Datum: shoulder axis at the arm's seam; x toward the body, y back, z up.
- This shell closes the body side of a toy robot's right upper arm, lets the arm turn in clicks, and carries the forearm.
- A 13 mm stub passes through it, tilted 2° to x. At x = 17 it steps up to 16 mm, and the arm bears on that step. The body begins at x = 17.8.
- On the stub, inside the arm, a disc with 24 V-teeth (radius 8 to 9.8, 0.6 high) is pressed toward the body with 25 N, its tooth base at x = 14.4.
- The outer shell has screw posts with 5.2 mm tips, 1.2 mm past the seam, at (y, z) = (-15.5, 6.5), (21, 3), (0, -30). Its two dowels, 2 mm thick and 2 mm long, enter at (-21.3, -48) and (18.7, -28).
- A cap on the shoulder hooks in through the top at the seam, with a tab that fills y = 1 to 15 and reaches x = 2.4. A label, 0.15 mm thick, lies across the seam on the sloping front and reaches x = 14.
- The forearm closes round a 3.2 mm gap beside the seam, 3 mm at its screw. Two such tips enter it at (5, -59) and (-14, -68); the first has a screw.
- A pulled fist puts 390 N across the stub, and 230 N on one of the forearm's tips.
- 60,000 a year.

The stub, the clicks and the elbow all meet in one ABS moulding, which saves a separate detent ring and elbow piece.

The shoulder wall is 2 mm thick and square to the tilted stub. Its hole is 13.3 mm; 390 N over 13 x 2 mm is 15 MPa, which ABS stands for a short pull. Inside, the wall carries 24 matching teeth, so the arm stops every 15°. Its outer face lies at x = 17, 0.8 mm clear of the body.

A flat tongue, 3 mm thick, runs down from the seam into the forearm. The two post tips sit in sockets 2 mm deep, of which the lead-in takes 0.3 mm: 230 / (5.2 x 1.7) = 26 MPa. Sockets and tips of 1.2 mm, as at the arm's own screws, would bear on 0.9 mm: 230 / (5.2 x 0.9) = 49 MPa, over the 45 MPa or so at which ABS yields. So the forearm's designer is asked to lengthen its two tips at the elbow from 1.2 to 2 mm. This joint must then be tested.

The screw heads lie in wells on this side, where the body hides them. Walls are 2 mm, and the shell draws toward the body. So the label's bed on the sloping front runs out at the shoulder wall's outer face, x = 17: if it ended beside the label, at x = 14.2, it would leave a step 0.2 mm high, which catches in the mould.

The model, in build123d:

```python
"""Upper arm inner right."""

import math
from functools import cache
from build123d import *

WALL = 2
DRAFT = 1  # degrees
PIN_DRAFT = 0.6  # on posts, ribs and bores
PLAY = 0.3  # between mouldings that move
OUTER, INNER = 1, -1  # halves of the limbs
SHOULDER_X = 77.3
ARM_LEAN = 2
PILOT_D, PILOT_DEPTH = 2.05, 18
CLEAR_D = 2.9
POST_D = 5.6
SPIGOT, SPIGOT_D = 1.2, 5.2  # a post's tip, which enters the other half
WELL_D, WELL_POST_D, WELL_FLOOR = 5.5, 8.2, 1.6
DOWEL_D = 2  # of the pins that keep the seams flush
TONGUE = 3  # thickness of the tongue at the elbow
TONGUE_SOCKET = 2  # depth of its sockets, for the forearm's longer tips
HUB_END = 60.3
SHOULDER = [(-34, -7.5), (-25, -13), (26, -13), (41, -7.5), (41, 8), (37, 14), (-24.5, 14), (-31.5, 8.6)]
SHOULDER_TIP = [(-16, -8), (-10, -12), (12, -12), (18, -8), (16, 0), (10, 5), (-8, 5), (-14, 0)]
SHOULDER_INNER, SHOULDER_KNEE, SHOULDER_OUTER = SHOULDER_X - HUB_END, 11.5, 22.5
SHOULDER_LABEL = (-14, 7, 3, 13.9)  # on the sloping front
DISC_Z, DISC_D, DISC_X = -6.5, 22, 27.5
SHOULDER_HOSE = [(-28, -3.5, 6, 18.5), (-24, -5.5, 5, 20), (-21, -7, 5.4, 21.5), (-18, -8.5, 5.4, 23), (-15, -10, 5.4, 24.3)]  # y, z, diameter, tip
UPPER_ARM = [(-59.6, -24, 19, 13, 15, 16.6), (-46, -24, 21.5, 14.5, 16.5, 11), (-28, -24, 22, 15, 16.5, 4), (-9, -24, 22, 15.3, 16.5, 0)]
ARM_RIB, ARM_RIB_HALF = [(-26, -11), (-26, -46), (-20, -46), (-20, -11)], 3.8
ELBOW_TAB, ELBOW_TAB_HALF = [(-28.3, -44), (-28.5, -59.6), (-19.5, -57), (-19.5, -41.5)], 4.8
ARM_PANEL = [(-11, -12), (-11, -35), (-5, -42), (9, -38), (12, -12)]
ARM_BLOCKS, ARM_BLOCK_PITCH, ARM_KNOB_Z = 5, 6, -45
ARM_SCREWS, ARM_RING_D, ARM_RING_X = [(-15.5, 6.5, 15), (21, 3, 16), (0, -30, 17)], 9.5, 16.7
ARM_DOWELS = [(-21.3, -48), (18.7, -28)]
CAP_Y, CAP_Z = 8, 14.1
CAP_TAB, CAP_TAB_T = [(7, 1), (7, -2.3), (10, -2.3), (10, -4.2)], 2.4
STUB_D = 13
STUB_LENGTH = 23
SPRING_CAP_D = 17
SPRING_CAP_SKIRT = 3
CLICKS = 24
CLICK_HEIGHT = 0.6
CLICK_RADII = (8, 9.8)
ELBOW_POSTS = [(5, -59, 18), (-14, -68, 18)]
ELBOW_TONGUE = [(-18, -56), (-19.5, -71), (-13, -74), (10.5, -63), (10.5, -45)]


def oval(full, flat=0):
    """An arch from (0, 0) over a crown at height 1 to (1, 0), as Bezier curves. full: 0.55 is an ellipse, 0.9 nearly square; flat: the share of its crown that is straight."""
    a = (1 - flat) / 2
    rise = [(0, 0), (0, full), (a * (1 - full), 1), (a, 1)]
    return arch([rise], [[(a, 1), (1 - a, 1)]] if flat else [])


def arch(rise, crown=()):
    """A symmetric arch from its rising curves and those of its crown."""
    return [*rise, *crown, *[[(1 - a, b) for a, b in curve[::-1]] for curve in rise[::-1]]]


def eased(rows, count, trim):
    """Rows at even steps, on curves that pass through the given ones and never overshoot them. trim shortens the run at each end, or lengthens it."""
    steps = [math.hypot(b[0] - a[0], max(abs(v - u) for u, v in zip(a[1:4], b[1:4]))) for a, b in zip(rows, rows[1:])]
    rates = [[(v - u) / h for u, v in zip(a, b)] for a, b, h in zip(rows, rows[1:], steps)]
    slopes = [rates[0], *([2 * p * q / (p + q) if p * q > 0 else 0 for p, q in zip(a, b)] for a, b in zip(rates, rates[1:])), rates[-1]]
    out = []
    for i in range(count):
        s, k = trim[0] + i * (sum(steps) - sum(trim)) / (count - 1), 0
        while k < len(steps) - 1 and s > steps[k]:
            s, k = s - steps[k], k + 1
        t, h = s / steps[k], steps[k]
        out.append([(1 + 2 * t) * (1 - t) ** 2 * a + t * (1 - t) ** 2 * h * p + t * t * (3 - 2 * t) * b + t * t * (t - 1) * h * q for a, b, p, q in zip(rows[k], rows[k + 1], slopes[k], slopes[k + 1])])
    return out


def swell(plane, rows, shape, side=1, grow=0, trim=(0, 0), count=10, ruled=False):
    """A lofted half body that stands on a parting plane. Each row (v, u0, u1, high) is an arch of that shape from (u0, v) to (u1, v); a fifth size lifts its second foot.
    Flanks and ends lean in by the draft. grow moves the surface out, or in for the room of a shell."""
    rows = [[*row, 0][:5] for row in rows]
    if ruled:
        ends = [eased(pair, 2, cut)[end] for pair, cut, end in ((rows[:2], (trim[0], 0), 0), (rows[-2:], (0, trim[1]), 1))]
        rows = [ends[0], *rows[1:-1], ends[1]]
    else:
        rows = eased(rows, count, trim)
    lean, sunk, wires = math.tan(math.radians(DRAFT)), 0.5, []
    for k, (v, u0, u1, high, lift) in enumerate(rows):
        before, after = rows[max(k - 1, 0)], rows[min(k + 1, len(rows) - 1)]
        run = after[0] - before[0] + (after[4] - before[4]) / 2
        slopes = [way * (after[i] - before[i]) / run for i, way in ((1, -1), (2, 1), (3, 1))]
        mean = 0 if ruled else sum(slopes) / 3
        shift = -grow * mean / math.hypot(1, mean)
        out = [grow * math.hypot(1, s) + s * shift for s in slopes]
        a, b = Vector(u0 - out[0], v + shift), Vector(u1 + out[1], v + lift + shift)
        along, across = (b - a).normalized(), (b - a).normalized().cross(Vector(0, 0, -1))
        steep, tilt = min(math.hypot(1, max(map(abs, slopes[:2]))), 3), 1 - 2 * k / (len(rows) - 1)

        def place(share, rise):
            h = rise * (high + out[2] + sunk) - sunk
            return plane.from_local_coords(a + (b - a) * share + (along * (1 - 2 * share) * steep + across * tilt) * lean * h + Vector(0, 0, side * h))

        curves = [[place(*point) for point in curve] for curve in [*shape, [(1, 0), (0, 0)]]]
        wires.append(Wire([Edge.make_bezier(*c) if len(c) > 2 else Edge.make_line(*c) for c in curves]))
    return half_of(Solid.make_loft(wires, ruled), plane, side)


def half_of(body, plane, side):
    return body.split(plane, Keep.TOP if side > 0 else Keep.BOTTOM)


def sideways(rows, side):
    """Rows (z, front, back, inner, outer, lift) of a limb, for its inner or outer half."""
    return [(z, front, back, outer if side == OUTER else inner, *lift) for z, front, back, inner, outer, *lift in rows]


def oblong(u0, u1, v0, v1):
    return [(u0, v0), (u1, v0), (u1, v1), (u0, v1)]


def outline(points, r=0, grow=0):
    """A flat face through the points, its corners rounded by r."""
    if sum(a[0] * b[1] - a[1] * b[0] for a, b in zip(points, [*points[1:], points[0]])) < 0:
        points = points[::-1]
    with BuildSketch() as sketch:
        Polygon(*points, align=None)
        if grow:
            offset(amount=grow, kind=Kind.INTERSECTION)
        if r:
            fillet(sketch.vertices(), r)
    return sketch.face()


def prism(plane, shape, start, end, draft=DRAFT, edge=0):
    """A face or outline drawn from height start over the plane to height end, narrowing by the draft; edge rounds its far rim."""
    face = plane.offset(start) * (shape if isinstance(shape, Face) else outline(shape))
    way = plane.z_dir * math.copysign(1, end - start)
    face = face if face.normal_at().dot(way) > 0 else -face
    with BuildPart() as body:
        extrude(face, abs(end - start), dir=way, taper=draft)
        if edge:
            fillet(body.faces().sort_by(Axis((0, 0, 0), way))[-1].edges(), edge)
    return body.solid()


def peg(plane, at, d, start, end, draft=PIN_DRAFT, edge=0):
    """A round post or core pin, d across at height start. It narrows toward height end by the draft, or widens if that is negative."""
    length = abs(end - start)
    foot = Plane(plane.from_local_coords((*at, start)), x_dir=plane.x_dir, z_dir=plane.z_dir * math.copysign(1, end - start))
    with BuildPart(foot) as post:
        if draft:
            Cone(d / 2, d / 2 - length * math.tan(math.radians(draft)), length, align=STANDING)
        else:
            Cylinder(d / 2, length, align=STANDING)
        if edge:
            fillet(post.faces().sort_by(Axis(foot.origin, foot.z_dir))[-1].edges(), edge)
    return post.solid()


def turned(profile, axis=Axis.Z, plane=Plane.XZ):
    """A body of revolution from its (radius, height) outline."""
    return Solid.revolve(plane * outline(profile), 360, axis)


def faceted(points, grow=0, edge=0):
    """The flat-faced body that the points span, shrunk by -grow, its edges rounded by edge."""
    with BuildPart() as body:
        ConvexPolyhedron(points)
        if grow:
            for face in body.faces():
                split(bisect_by=Plane(face.center(), z_dir=face.normal_at()).offset(grow), keep=Keep.BOTTOM)
        if edge:
            fillet(body.edges(), edge)
    return body.solid()


def cut(tools):
    """Takes bodies away from the part that is being built."""
    add(tools, mode=Mode.SUBTRACT)


def relief(body, stamps):
    """What the stamps cut out of a body: raised panels, when the body is a little larger than the skin."""
    return [solid for stamp in stamps for solid in (body & stamp).solids()]


@cache
def shell(skin, room):
    with BuildPart() as half:
        add(skin)
        cut(room)
    return half.part


def posts(plane, side, spots, face=-SPIGOT):
    """The posts that screws cut into, from their tips at height face. Each spot is (u, v, depth of the shell there)."""
    return [peg(plane, (u, v), POST_D, side * face, side * (deep + 8), -PIN_DRAFT) for u, v, deep in spots]


def spigots(plane, side, spots):
    return [peg(plane, (u, v), SPIGOT_D, -side * SPIGOT, 0, -PIN_DRAFT) for u, v, _ in spots]


def pilots(plane, side, spots, face=-SPIGOT):
    """Core pins for the screws' holes, with a lead-in."""
    pins = []
    for u, v, deep in spots:
        depth, r = min(deep - WALL - face, PILOT_DEPTH), PILOT_D / 2
        tip = Plane(plane.from_local_coords((u, v, side * face)), x_dir=plane.x_dir, z_dir=plane.z_dir * side)
        pins.append(tip * turned([(0, 0), (r + 0.35, 0), (r, 0.35), (r - depth * math.tan(math.radians(PIN_DRAFT)), depth), (0, depth)]))
    return pins


def well_posts(plane, side, spots, face=0):
    """The hollow posts at the bottom of which the screws' heads lie."""
    return [peg(plane, (u, v), WELL_POST_D, side * face, side * (deep + 8), -PIN_DRAFT) for u, v, deep in spots]


def wells(plane, side, spots, face=SPIGOT):
    return [peg(plane, (u, v), WELL_D, side * (face + WELL_FLOOR), side * (deep + 8), -PIN_DRAFT) for u, v, deep in spots]


def sockets(plane, side, spots, through=SPIGOT + WELL_FLOOR, seat=SPIGOT):
    """Core pins for the seat of a post's tip, with a lead-in, and for the screw's clearance hole."""
    r, hole = SPIGOT_D / 2 + 0.1, CLEAR_D / 2
    pin = turned([(0, 0), (r + 0.3, 0), (r, 0.3), (r, seat), (hole, seat), (hole, through), (0, through)])
    return [Plane(plane.from_local_coords((u, v, 0)), x_dir=plane.x_dir, z_dir=plane.z_dir * side) * pin for u, v, _ in spots]


def spigots_or_wells(plane, side, spots, threaded):
    """On a skin: the tips of its posts, or the wells for the screws' heads."""
    if threaded:
        add(spigots(plane, side, spots))
    else:
        cut(wells(plane, side, spots))


def screw_posts(plane, side, spots, threaded):
    """In a room: the posts with their holes."""
    cut((posts if threaded else well_posts)(plane, side, spots))
    add((pilots if threaded else sockets)(plane, side, spots))


def dowels(plane, side, spots):
    """Pins on one half of a pair, which taper to find their holes."""
    return [peg(plane, spot, DOWEL_D, 0, -side * DOWEL_D, edge=0.4) for spot in spots]


def dowel_posts(plane, side, spots, drilled):
    """In a room: the posts that carry the dowels, or their holes."""
    cut([peg(plane, spot, 2 * DOWEL_D + 0.2, 0, side * 40, -PIN_DRAFT) for spot in spots])
    if drilled:
        add([peg(plane, spot, DOWEL_D + 0.1, 0, side * (DOWEL_D + 0.6)) for spot in spots])


def tongue_sockets(plane, side, spots):
    """A tongue lies on the parting, between the posts of the shell that closes over it."""
    return sockets(plane, side, spots, TONGUE, TONGUE_SOCKET)


def beyond(body, plane, height=0):
    """What lies above a plane, raised by height."""
    return body.split(plane.offset(height), Keep.TOP)


def slab(x0, x1, y0, y1, z0, z1):
    return Solid.make_box(abs(x1 - x0), abs(y1 - y0), abs(z1 - z0), Plane((min(x0, x1), min(y0, y1), min(z0, z1))))


def polar(r, angle, about=(0, 0)):
    return about[0] + r * math.cos(math.radians(angle)), about[1] + r * math.sin(math.radians(angle))


STANDING = Align.CENTER, Align.CENTER, Align.MIN
FULL = oval(0.68)
HUB_PLANE = Plane.YZ.rotated((0, -ARM_LEAN, 0))
LABEL_PLANE = Plane((0, *SHOULDER[0]), x_dir=(1, 0, 0), z_dir=Vector(1, 0, 0).cross(Vector(0, *SHOULDER[-1]) - Vector(0, *SHOULDER[0]))).offset(-0.3)


def face_teeth(count, inner, outer, height):
    """A ring of V teeth on z = 0, with a thin land on top of each; it meshes with its like."""
    teeth = []
    for k in range(count):
        angles = [(k + share) * 360 / count for share in (-0.41, 0.41, -0.05, 0.05)]
        teeth.append(faceted([(*polar(r, a), z) for a, z in zip(angles, (0, 0, height, height)) for r in (inner, outer - z / 2)]))
    return teeth


def shoulder_block(side, grow=0):
    r = 3 + grow
    if side == INNER:
        return beyond(prism(Plane.YZ, outline(SHOULDER, r, grow), 0, -SHOULDER_INNER - 3), HUB_PLANE, -SHOULDER_INNER - grow)
    knee = SHOULDER_KNEE + grow / 2
    faces = [Plane.YZ.offset(x) * outline(points, r, grow - inset) for points, x, inset in ((SHOULDER, 0, 0), (SHOULDER, knee, 0.2), (SHOULDER_TIP, SHOULDER_OUTER + grow, -grow / 2))]
    return Solid.make_loft([face.outer_wire() for face in faces], True)


@cache
def upper_arm_skin(side):
    rows = sideways(UPPER_ARM, side)
    with BuildPart() as skin:
        add(shoulder_block(side))
        bed = oblong(-SHOULDER_INNER - 2, *SHOULDER_LABEL[1:])  # runs out through the shoulder wall's face, for the draw
        cut(LABEL_PLANE * Rot(0, -PIN_DRAFT * (side == INNER), 0) * prism(Plane.XY, outline(bed, 0.6, 0.2), 0, 1, 0))
        add(swell(Plane.YZ, rows, FULL, side, count=6))
        add([prism(Plane.YZ, ARM_RIB, 0, side * ARM_RIB_HALF, 4, 0.6), prism(Plane.YZ, outline(ELBOW_TAB, 2.4), 0, side * ELBOW_TAB_HALF, 2, 0.6)])
        if side == OUTER:
            add([peg(Plane.YZ, (0, DISC_Z), DISC_D + 5.5, 10, DISC_X - 3.5, DRAFT, 1.5), peg(Plane.YZ, (0, DISC_Z), DISC_D, 20, DISC_X, 2, 2)])
            add([peg(Plane.YZ, (y, z), d, 9, tip, edge=d / 2 - 0.5) for y, z, d, tip in SHOULDER_HOSE])
            top = ARM_KNOB_Z + 4.5 + ARM_BLOCKS * ARM_BLOCK_PITCH
            add([prism(Plane.YZ, oblong(-5, 5, top - (k + 1) * ARM_BLOCK_PITCH + 0.2, top - k * ARM_BLOCK_PITCH - 0.8), 14, 19.6, 3, 0.6) for k in range(1, ARM_BLOCKS)])
            add(peg(Plane.YZ, (-5, ARM_KNOB_Z + 1), 8, 12, 19.3, 2, 2.5))
            add(dowels(Plane.YZ, side, ARM_DOWELS))
        else:
            add(relief(swell(Plane.YZ, rows, FULL, side, 0.9, count=6), [prism(Plane.YZ, outline(ARM_PANEL, 1.5), -8, -19)]))
            add(peg(Plane.YZ, ARM_SCREWS[-1][:2], ARM_RING_D, -12, -ARM_RING_X, 3, 0.5))
            add(prism(Plane.YZ, outline(ELBOW_TONGUE, 2), 0, -TONGUE))
        spigots_or_wells(Plane.YZ, side, ARM_SCREWS, side == OUTER)
    return skin.part


def arm_socket():
    """The arm's second bearing: a tube in the outer half, which runs on a 17 mm cap on the stub's end."""
    mouth = HUB_END + STUB_LENGTH - SPRING_CAP_SKIRT - SHOULDER_X
    r, at = SPRING_CAP_D / 2 + 0.2, (0, (mouth + SPRING_CAP_SKIRT) * math.tan(math.radians(ARM_LEAN)))
    tube = turned([(r + 0.5, 0), (r + 1.6, 0), (r + 1.9, 26), (r - 0.3, 26), (r, 0.5)])
    return Plane.YZ.offset(mouth) * Pos(*at) * tube


@cache
def upper_arm_room(side):
    with BuildPart() as room:
        add(shoulder_block(side, -WALL))
        add(swell(Plane.YZ, sideways(UPPER_ARM, side), FULL, side, -WALL, trim=(WALL + 1, 0), count=6))
        add(slab(0, side * (CAP_TAB_T + 0.1), CAP_Y - CAP_TAB[0][0] - 0.1, CAP_Y + CAP_TAB[0][0] + 0.1, CAP_Z - 3, CAP_Z + 0.5))
        if side == OUTER:
            add([peg(Plane.YZ, (0, DISC_Z), DISC_D + 1.5, 0, DISC_X - 5.5, DRAFT), peg(Plane.YZ, (0, DISC_Z), DISC_D - 4, 18, DISC_X - WALL, 2)])
            cut(arm_socket())
        else:
            cut([HUB_PLANE.offset(WALL - SHOULDER_INNER) * tooth for tooth in face_teeth(CLICKS, *CLICK_RADII, CLICK_HEIGHT)])
            add(peg(HUB_PLANE, (0, 0), STUB_D + PLAY, WALL + 0.5 - SHOULDER_INNER, -SHOULDER_INNER - 0.5, 0))
            add(tongue_sockets(Plane.YZ, side, ELBOW_POSTS))
        screw_posts(Plane.YZ, side, ARM_SCREWS, side == OUTER)
        dowel_posts(Plane.YZ, side, ARM_DOWELS, side == INNER)
    return room.part


def make_upper_arm_inner_left():
    return shell(upper_arm_skin(INNER), upper_arm_room(INNER))


part = make_upper_arm_inner_left()

result = part.mirror(Plane.YZ)
```
